Carry four snap-in controls behind a window in the robot's back, sunk so that a fall can't work them.

Datum: the window's centre, x to the robot's left, y up. The window is 98 × 22 mm. Four M2.5 standoffs at (±48, ±18) hold your part's front face 12 mm behind the plate's outer face. A vent opening in the plate, 84 mm wide, begins 17 mm below the centre and must stay clear.

| Control | x | Cut-out |
|---|---|---|
| Two rockers | ±36 | 19.2 × 13 mm |
| Network socket | -9 | 14.8 × 16.4 mm |
| Start button | 11 | 12 mm round |

All sit at y = 0, and their catches suit a 1.5 mm panel. Someone pushing a plug home presses with about 20 N. Two panels a year.

Snap-in controls need accurate cut-outs in a 1.5 mm panel, which laser-cut 5052 sheet gives without any bends.

The blank is 104 × 44 mm, so that 2.9 mm holes at (±48, ±18) stand 4 mm from its edges. Between the holes it is cut back, above and below, to a band 24 mm high. The band backs the 22 mm window with 1 mm to spare on each side, and leaves the vent open. Four ears, 8 mm wide, reach out to the standoffs.

The weakest section is at the network socket, where 24 - 16.4 = 7.6 mm of sheet is left. A 20 N push there, on a 96 mm span, gives 463 N·mm. Divided by 2.85 mm³ that is 162 MPa, under the alloy's 193 MPa. It is adequate, but a harder shove could bend the panel.

The model, in OpenSCAD:

```openscad
// Switch panel.

$fn = 96;

THIN = 1.5;
M25_CLEAR = 2.9;
PCB_EDGE = 4;
PANEL = [104, 44];
PANEL_WINDOW = [98, 22];
SWITCH_X = 36;
SWITCH_CUT = [19.2, 13];
START_X = 11;
START_HOLE = 12;
LAN_X = -9;
LAN_CUT = [14.8, 16.4];

module holes(points, d) {
    for (p = points)
        translate(p)
            circle(d = d);
}

function board_holes(size) = [
    for (a = [-1, 1], b = [-1, 1])
        [a * (size[0] / 2 - PCB_EDGE), b * (size[1] / 2 - PCB_EDGE)]
];

module rounded_rectangle(size, r) {
    offset(r = r)
        square([size[0] - 2 * r, size[1] - 2 * r], center = true);
}

module panel() {
    linear_extrude(height = THIN)
        difference() {
            rounded_rectangle(PANEL, 3);
            holes(board_holes(PANEL), M25_CLEAR);
            for (y = [-PANEL[1] / 2, PANEL[1] / 2])
                translate([0, y])
                    rounded_rectangle([PANEL[0] - 4 * PCB_EDGE, PANEL[1] - PANEL_WINDOW[1] - 2], 4);
            for (x = [-SWITCH_X, SWITCH_X])
                translate([x, 0])
                    square(SWITCH_CUT, center = true);
            translate([LAN_X, 0])
                square(LAN_CUT, center = true);
            holes([[START_X, 0]], START_HOLE);
        }
}

panel();
```
